- The middle upright of a railing panel on a raised service deck.
- Datum: deck surface. The panel's top rail is a 32 mm tube whose axis runs level, 1,010 mm up, straight over the post.
- Infill tubes meet the post from both sides at 205 and 610 mm; their ends will be shaped to suit it.
- Someone leaning on the top rail pushes with 300 N outward. The post must stand this alone, without yielding.
- Everything is welded and painted; no sharp edges or open ends where hands go.
- 200 a year.

The push makes 300 N × 1.01 m = 303 N m at the deck, and this sizes the tube.

At 28 mm outside with a 4 mm wall, the section modulus is 1,594 mm³ and the stress 190 MPa, under S235's yield. A 2 mm wall would see 305 MPa and bend.

28 mm is also a little less than the top rail's 32, so the post's end can wrap under the rail. The end is coped with a 32 mm saddle. The tube is 1,000 mm long at its tips and 994 at the saddle's bottom, where it meets the rail's underside. The weld closes the tube there, so no open end is left.

The foot is sawn square for the deck. No holes are needed for the infill tubes, which are shaped to the post.

The model, in CadQuery:

```python
"""Railing post."""

import cadquery as cq

RAILING_D = 32
RAILING_H = 1010


def cope(z, d):
    """A saddle at a tube's end, bored across it for the tube that it meets."""
    return cq.Workplane("YZ", origin=(0, 0, z)).circle(d / 2).extrude(RAILING_D / 2, both=True)


INFILL_D, COPE = 28, 10  # a coped tube ends so far from the axis of the tube that it meets
POST_WALL = 4


def make_railing_post():
    return (
        cq.Workplane("XY")
        .circle(INFILL_D / 2)
        .circle(INFILL_D / 2 - POST_WALL)
        .extrude(RAILING_H - COPE)
        .cut(cope(RAILING_H, RAILING_D))
    )


result = make_railing_post()
```
